Closes the access opening in the side of a printed nylon box that carries a robot's lidar. Sizes are from the lidar's axis (rearward positive) and down from the box's top.

- The box's side wall is 3 mm thick and flat for 32 mm each way from the axis. Its front half ends 70 mm down, because a chassis beam swings below; its rear half ends 112 mm down.
- To be covered: a finger hole of 26 mm, 16 mm rearward and 38 mm down.
- To stay reachable with the cover on: a 20 mm hole, 16 mm rearward and 88 mm down. A bought rubber plug closes it and grips 5 mm of wall in all.
- Four bosses for 2.9 mm tapping screws, 22 mm to each side, 17 and 58 mm down.
- Outdoors, rain. 40 a year.

A flat plate is enough, since the wall is flat and nothing loads it. The rubber plug sets the thickness: it grips 5 mm, the wall is 3, so the plate is 2 mm.

The outline is an L because the wall is one. The front part stops 66 mm down, nearly 4 mm short of the wall's edge above the swinging beam. The rear part, 28 mm wide, runs on to 108 mm to take in the plug's hole. The plate is 60 mm wide, which keeps it 2 mm inside the flat on each side, and all corners are rounded to 4 mm.

Four 3.4 mm holes clear the tapping screws. I laser-cut it from 5052 sheet and anodise it; there is no bend and no tool to pay for.

The model, in CadQuery:

```python
"""Lidar cover."""

import cadquery as cq

CLEAR = {3: 3.4, 4: 4.5, 5: 5.5, 6: 6.6, 8: 9, 10: 11, 12: 13.5, 16: 16.5}

HATCH_T, HATCH_HALF, HATCH_TOP, HATCH_STEP, HATCH_LOW, HATCH_CAP_D, HATCH_CAP_AT = 2, 30, -9, -66, -108, 20, (16, -88)
HATCH_SCREWS = [(x, y) for x in (22, -22) for y in (-17, -58)]

corners = [(-HATCH_HALF, HATCH_TOP), (-HATCH_HALF, HATCH_STEP), (2, HATCH_STEP), (2, HATCH_LOW), (HATCH_HALF, HATCH_LOW), (HATCH_HALF, HATCH_TOP)]
cover = (
    cq.Workplane("XY")
    .polyline(corners)
    .close()
    .extrude(HATCH_T)
    .edges("|Z")
    .fillet(4)
    .faces(">Z")
    .workplane(origin=(0, 0, 0))
    .pushPoints(HATCH_SCREWS)
    .hole(CLEAR[3])
    .faces(">Z")
    .workplane(origin=(0, 0, 0))
    .pushPoints([HATCH_CAP_AT])
    .hole(HATCH_CAP_D)
)

result = cover
```
